- Holds the upper edge of a removable sheet cover on the side of a workshop cart.
- The frame's edge member above has a flat underside, which is the datum. The tab is fixed to it.
- The cover is 3 mm steel, with its top edge 3 mm below the datum. Its 7 mm screw holes lie 30 mm below the datum.
- The tab's front must lie flat against the cover's back.
- M6 x 10 screws go in from outside. Nobody can hold a nut behind.
- A cover weighs up to 19 kg; three tabs may have to carry it alone, about 62 N each. It comes off for service many times.
- Needed: 720 a year.

With no access from behind, the thread has to be in the tab itself. Six millimetres of S235 gives an M6 screw six turns, enough for repeated use. The 10 mm screw passes 3 mm of cover and 6 mm of tab and stands out by 1.

The piece is 30 x 6 mm flat bar sawn to 50 mm. Its upper end is welded to the edge member, at the back and sides only: the cover begins 3 mm below, and a larger bead in front would hold it off the tab. The hole sits 30 mm below that weld and leaves 20 mm of bar under it, so the cover has a flat seat all round the screw.

The thread is tapped once the tab is on the frame. Welding heat then can't distort it, and its place is set from the finished frame. The weight of the cover is trivial for this section.

The model, in build123d:

```python
"""Skirt tab, y up. The origin is the hole's centre on the back face.

The edge member's underside is at y = 30, and the cover lies against the front, z = 6.
"""

from build123d import *

DECK_Z = 580
DECK_T = 10
UNDER = DECK_Z - DECK_T
BAND_H = 90
BAND_Z = UNDER - BAND_H
ANGLE_T = 6
TAB_W = 30
TAB_L = 50
SKIRT_M = 6
HIGH_Z = 450
CUT = Mode.SUBTRACT


def boss(d, z0, z1, at=((0, 0),), mode=Mode.ADD):
    """Cylinders along z on the part that is being built."""
    with Locations(*[(x, y, (z0 + z1) / 2) for x, y in at]):
        Cylinder(d / 2, abs(z1 - z0), mode=mode)


def hole(d, z0, z1, at=((0, 0),)):
    boss(d, z0, z1, at, CUT)


def block(length, width, z0, z1, at=((0, 0),), mode=Mode.ADD):
    with Locations(*[(x, y, (z0 + z1) / 2) for x, y in at]):
        Box(length, width, abs(z1 - z0), mode=mode)


with BuildPart() as part:
    block(TAB_W, TAB_L, 0, ANGLE_T, [(0, BAND_Z - HIGH_Z - TAB_L / 2)])
    hole(SKIRT_M, 0, ANGLE_T)

result = part.part
```
